- Hangs under a vehicle's floor plate and holds the cross shaft on which both wheel carriers rock. Welded at plate and shaft.
- Datum: vehicle centre on the floor; y rearward, z up.
- Plate underside: z 172.
- Shaft: 25 mm, across the vehicle at y 140, z 72. Its shoulders stand at x ±153, and nothing may pass them.
- Load: up to 2,100 N on one shaft end, at x 175.
- Two 80 mm gearmotors enter from the sides at y 0, z 100. They rock ±3.5° about the shaft.
- Charging unit on the inside: two 24 mm pads face down at x ±28, y −125, between two M4 screws at x 0, y −110 and −140.
- M10 cap screws in the plate at x ±125, y 0 are tightened from below.
- 40 a year.

The shaft needs two walls far apart, and the charging pads need a floor between them. One folded U gives both, and stiffens the plate it is welded to. I cut it from 4 mm S235, which folds and welds readily.

At 298 mm wide it stays 4 mm inside each shaft shoulder, which leaves room for the weld. The near wall takes 2,100 × 322 / 294 = 2,300 N, or 2,300 / (25 × 4) = 23 MPa under the shaft. The shaft holes are 25.3 mm, so it slides through both walls before welding.

Rocking moves the motors by about 8.7 mm, so the side windows are 100 mm: 10 mm of air at rest, and a little over 1 mm at the ends of travel.

The floor lies 28 mm above the ground. It has 30 mm holes round the pads and 18 mm holes that pass the 16 mm screw heads. The U is 340 mm long.

The model, in build123d:

```python
"""Tub. Drawn from its own underside: z 0 here is z 28 in the vehicle; x and y are the vehicle's."""

from build123d import *

CLEAR = {3: 3.4, 4: 4.5, 5: 5.5, 6: 6.6, 8: 9, 10: 11}
CHASSIS_Z = 172
TUB_W, TUB_L, TUB_T, TUB_Z, TUB_WINDOW, TUB_ACCESS = 298, 340, 4, 28, 100, 18
CONTACTS_Y = -125
PAD_D = 24
PAD_PITCH = 56
CONTACT_HOLES = 30
WHEEL_D = 200
PIVOT_Y = 140
PIVOT_Z = 72
SHAFT_D = 25
STAYS = 250
DOWN = (Align.CENTER, Align.CENTER, Align.MAX)
FLIP = Rot(180, 0, 0)
X = Vector(1, 0, 0)
Y = Vector(0, 1, 0)


def frame(origin, z, x):
    return Plane(origin, x_dir=x, z_dir=z).location


def grid_of(dx, dy, z, down=False):
    return [Pos(x, y, z) * (FLIP if down else Pos()) for x in sorted({-dx / 2, dx / 2}) for y in sorted({-dy / 2, dy / 2})]


def on(place, places):
    return [place * p for p in places]


def drill(places, d, depth):
    with Locations(*places):
        Cylinder(d / 2, depth, align=DOWN, mode=Mode.SUBTRACT)


def plan(places):
    return [(p.position.X, p.position.Y) for p in places]


def lifted(points, z, down=False):
    return [Pos(x, y, z) * (FLIP if down else Pos()) for x, y in points]


STAY_POSTS = plan(grid_of(STAYS, 0, 0))
TUB_HOLES = {TUB_ACCESS: STAY_POSTS, PAD_D + 6: plan(on(Pos(0, CONTACTS_Y), grid_of(PAD_PITCH, 0, 0))), CLEAR[4]: plan(on(Pos(0, CONTACTS_Y), grid_of(0, CONTACT_HOLES, 0)))}


def channel(width, height, t):
    """A U of sheet, bent with an inside radius of one thickness."""
    with BuildSketch(Plane.XZ) as sketch:
        RectangleRounded(width, 2 * height, 2 * t, align=(Align.CENTER, Align.MIN))
        with Locations((0, t)):
            RectangleRounded(width - 2 * t, 2 * height, t, align=(Align.CENTER, Align.MIN), mode=Mode.SUBTRACT)
        Rectangle(width, 2 * height, mode=Mode.INTERSECT)
    return sketch.sketch


with BuildPart() as tub:
    extrude(channel(TUB_W, CHASSIS_Z - TUB_Z, TUB_T), amount=TUB_L / 2, both=True)
    drill([frame((TUB_W / 2, 0, WHEEL_D / 2 - TUB_Z), X, Y)], TUB_WINDOW, TUB_W)
    drill([frame((TUB_W / 2, PIVOT_Y, PIVOT_Z - TUB_Z), X, Y)], SHAFT_D + 0.3, TUB_W)
    for d, points in TUB_HOLES.items():
        drill(lifted(points, TUB_T), d, TUB_T)

result = tub.part
```
